The walls of an outdoor transformer cabinet, 892 × 545 mm outside and 2 mm thick, need a flat seat along their top for a removable roof sealed to IP54. Measured from the cabinet's centre, the roof brings a foam seal 20 mm wide round an opening of 846 × 519 mm, and six M12 rivet nuts, which need 16.1 mm holes at 0 and ±298 mm along the length and ±295 mm front to back, outside the foam; its skirt leaves 898 × 621 mm inside. Two fitters with a hoist lower a core with coils, 710 × 470 mm in plan, through the seat's opening, and 300 are needed yearly.

The seal needs an unbroken flat face, and the bolts lie 22.5 mm outside the long walls. One laser-cut frame of 4 mm S235 does both jobs. Cut in one piece, it has no corner joints to dress flat under the foam. It is welded to the walls and powder coated.

The frame is 892 × 619 mm. It ends flush with the end walls and overhangs the long walls by 37 mm, which leaves 6.4 mm of steel outside each rivet-nut hole. Inside the roof's skirt there is 3 mm of room at each end and 1 mm at front and back.

The opening is 842 × 515 mm with 5 mm corners. The core passes with 66 mm to spare at each end and 22.5 mm at front and back, and the foam sits 2 mm back from the edge.

The bolts pull on an overhang with no fold to stiffen it. At 4 mm it is eight times as stiff as it would be in the walls' 2 mm sheet.

CAD program (OpenSCAD, mm):

```openscad
// Rim. The roof's sealing face. It overhangs the long walls, so the roof bolts stay outside the gasket.

$fn = 96;

length = 892;
plate = 4;
roof_bolt_pitch = 298;
roof_bolt_y = 295;
rim_d = 619;
mouth_l = 842;
mouth_d = 515;
rivet_nut_hole = 16.1;  // M12
sides = [-1, 1];
roof_holes = [for (s = sides, i = [-1, 0, 1]) [i * roof_bolt_pitch, s * roof_bolt_y]];
eps = 0.01;

// A rectangle with round corners.
module flat(length, width, corner) {
    offset(r = corner)
        square([length - 2 * corner, width - 2 * corner], center = true);
}

difference() {
    linear_extrude(plate)
        flat(length, rim_d, 4);

    translate([0, 0, -eps])
        linear_extrude(plate + 2 * eps)
            flat(mouth_l, mouth_d, 5);

    for (p = roof_holes)
        translate([p.x, p.y, -eps])
            cylinder(h = plate + 2 * eps, d = rivet_nut_hole);
}
```
